A driverless forklift stands on two fixed load wheels, and this part holds the outer end of each wheel's axle against the side of the frame. Taking the axle's centre as datum, the axle is 25 mm in diameter, and the 5 mm side plate that carries the part reaches from 57 mm below to 144 mm above it; the shelf's underside is 127 mm above. Between that plate's inner face and the wheel's shim ring there is 10.5 mm. The axle ends 0.5 mm short of that face, with a 1 mm chamfer. In a bend the axle pushes up here with at most 2.2 kN. Wheel and axle must come out downwards for a tread change; a screw at the axle's inner end keeps them from falling. The floor is wet and near 2 °C. We need 180 a year.

The wheel's load pushes the axle upwards, and the screw at its inner end keeps it from falling, so the part has a seat above the axle and nothing below. A slot 25.3 mm wide, open at the bottom and round at the top, gives that seat and lets wheel and axle drop out together.

Laser-cut S355 plate suits it. The slot needs no boring, because the plate can be welded to the side in line with a dummy axle.

It is 10 mm thick, which leaves 0.5 mm to the shim ring. Less the gap at the axle's end and its chamfer, 8.5 mm of that bears. The pressure under the axle is 2,200 N ÷ (25 × 8.5 mm) = 10.4 MPa, so the thickness is set by the room and not by strength. The outline, 90 × 110 mm with 8 mm corners, leaves 32 mm of plate on each side of the slot and 57 mm above it, with a long edge for the weld.

The model, in build123d:

```python
"""Axle plate, drawn lying flat: the origin is the axle's centre, and +y is up on the vehicle."""

from build123d import *

CUT = Mode.SUBTRACT
LOAD_D = 150
AXLE_D = 25
AXLE_PLATE_T = 10
DROP_OUT = 25.3


def span(pair):
    return pair[1] - pair[0]


def middle(pair):
    return sum(pair) / 2


def window(u, v, r=0, mode=CUT):
    """In the open sketch: a rectangle over the spans u and v."""
    with Locations((middle(u), middle(v))):
        RectangleRounded(span(u), span(v), r, mode=mode) if r else Rectangle(span(u), span(v), mode=mode)


def drop_out(y, top):
    """In the open sketch: the slot, open below, in which a load axle bears."""
    with Locations((y, top - LOAD_D / 2)):
        SlotOverall(LOAD_D, DROP_OUT, rotation=90, mode=CUT)


with BuildPart() as part:
    with BuildSketch():
        window((-45, 45), (-40, 70), 8, Mode.ADD)
        drop_out(0, AXLE_D / 2)
    extrude(amount=AXLE_PLATE_T)

result = part.part
```
